Each jaw of a sprung phone clamp slides on two of these. Distances are from the middle of the clamp's box, with the jaw fully closed.

- Far end: starts at the box's inner wall, at −17, in a lane 4.2 mm square. After 16 mm of travel it must stop against a step that leaves 3.4 mm.
- A spring, 2.3 mm inside and 3.2 outside, surrounds it and pushes on the far end with up to 12.6 N.
- It leaves the box through a 2.2 mm hole in the wall, from 17 to 19.
- Jaw: plastic, inner face at 29.8, with a hole 1.97 mm across and 6.2 deep. The joint must hold for good.
- A hand may pull the jaw open at its front edge, 21 mm off the rod's line, against the full spring.
- Visible and touched. 400,000 a year.

Pulling at the jaw's edge bends the rod: 12.6 N x 21 mm = 265 N·mm. On a 2 mm rod, whose section modulus is 0.785 mm³, that is about 340 MPa, near the yield of soft wire. The hole in the box allows no thicker rod, so the steel has to be stronger. 23MnB4 heads well when soft and is then hardened and tempered to 36 HRC.

The head is 4 mm across and 0.9 mm thick. It slides in the 4.2 mm lane, catches on the 3.4 mm step and carries the spring. From the far wall to the bottom of the jaw's hole is 17 + 29.8 + 6.2 = 53 mm, which is the rod's length.

The tip has a small bevel to enter the hole. A plain shank would be squeezed by only 0.03 mm, and that grip fades as the plastic creeps. So five rings are rolled behind the bevel while the steel is soft, 2.07 mm over their crests when plated: 0.1 mm more than the jaw's hole. They slope toward the tip and are steep at the back, where the plastic closes in behind them. Each makes a ledge of 0.32 mm², and the spring's 12.6 N loads the five to 8 MPa; ABS yields near 40.

The rod is put in through the box's 2.2 mm hole at a slant of 4°. The crests are 0.8 mm apart, so those inside the 2 mm wall span 1.6 mm at most. They need 2.07 / cos 4° + 1.6 x tan 4° = 2.19 mm, and just pass. Nickel plating protects the part that shows. Heading wastes almost no wire at 400,000 a year.

CAD program (build123d, mm):

```python
"""Rod, drawn from the end face of its head, with z toward the jaw: z = 0 lies at -17 when the jaw is closed.
JAW_X and ROD_END are places with a 68 mm phone in the clamp, 2.5 mm further out than closed."""

from build123d import *

BLOCK_W = 38
BLOCK_WALL = 2
ROD_D = 2
ROD_HEAD_D = 4
ROD_HEAD_T = 0.9
ROD_GRIP = 6.2
JAW_X = 32.3
PHONE_W = 68
GRIP_MIN = 63
JAW_IN = (PHONE_W - GRIP_MIN) / 2
ROD_END = JAW_IN + BLOCK_WALL - BLOCK_W / 2
ROD_L = JAW_X + ROD_GRIP - ROD_END
RING_D = 2.07  # over the crests of the rolled rings that bite the jaw's hole, when plated
RING_ROOT = 1.93
RING_PITCH = 0.8  # lets the crests pass the box's hole at a slant
RINGS = 5
RING_Z = ROD_L - 0.3 - RINGS * RING_PITCH


def outline(*points):
    with BuildSketch() as sketch:
        with BuildLine():
            Polyline(*points, close=True)
        make_face()
    return sketch.sketch


def turned(*points, mode=Mode.ADD):
    """Revolves an (r, z) profile about z."""
    revolve(Plane.XZ * outline(*points), axis=Axis.Z, mode=mode)


# Each ring is steep toward the head, against the pull, and slopes toward the tip
rings = [(d / 2, RING_Z + k * RING_PITCH + z) for k in range(RINGS) for d, z in ((RING_ROOT, 0), (RING_D, 0.05))]

with BuildPart() as rod:
    turned((0, 0), (ROD_HEAD_D / 2, 0), (ROD_HEAD_D / 2, ROD_HEAD_T), (ROD_D / 2, ROD_HEAD_T), (ROD_D / 2, RING_Z - 0.3), *rings,
           (RING_ROOT / 2, ROD_L - 0.3), (ROD_D / 2 - 0.3, ROD_L), (0, ROD_L))

result = rod.part
```
